Each eye of a robot's links turns on two tapered roller bearings set back to back. This part keeps their outer rings apart, and so helps to set the preload.

- Eye bore: 68 mm. The outer rings are 68 mm across and meet the part with their wide faces.
- Between the inner rings lies a second ring, 50 mm across. It turns against this part and must not touch it.
- That inner ring is matched to be 0.04 mm shorter than this part. Bearings vary, so the final width is known only once each pair has been measured.
- The eye is 52 mm wide and two 19 mm bearings take most of it; up to 4 mm is free between them.
- A screwed cap clamps the outer rings and this part together.
- Runs in grease.
- 1,800 a year.

What matters is the width and the parallel faces; the rest is a plain ring. I make it 2.5 mm wide, which keeps the bearing pair short inside the eye.

At that width a ring needs no turning. It is laser cut from 3 mm steel plate, and both faces are then ground to the width that the measured pair calls for. The extra half millimetre is the grinding allowance.

The outside is 67.5 mm, so it drops loosely into the 68 mm bore; its exact place there doesn't matter. The inside is 58 mm. That leaves 4 mm all round to the turning inner ring, and a band 4.75 mm wide to carry the cap's clamping force. Mild steel is hard enough for that, since the ring is only squeezed and nothing slides on it.

CAD program (OpenSCAD, mm):

```openscad
// Eye cup spacer.

$fn = 180;

eye_bearing_outside = 68;  // 32008, ISO 355

eye_spacer = 2.5;
eye_spacer_bore = 58;
eye_spacer_outside = eye_bearing_outside - 0.5;

eps = 0.01;

module plain_ring(bore, outside, width) {
    difference() {
        cylinder(d = outside, h = width);
        translate([0, 0, -eps])
            cylinder(d = bore, h = width + 2 * eps);
    }
}

plain_ring(eye_spacer_bore, eye_spacer_outside, eye_spacer);
```
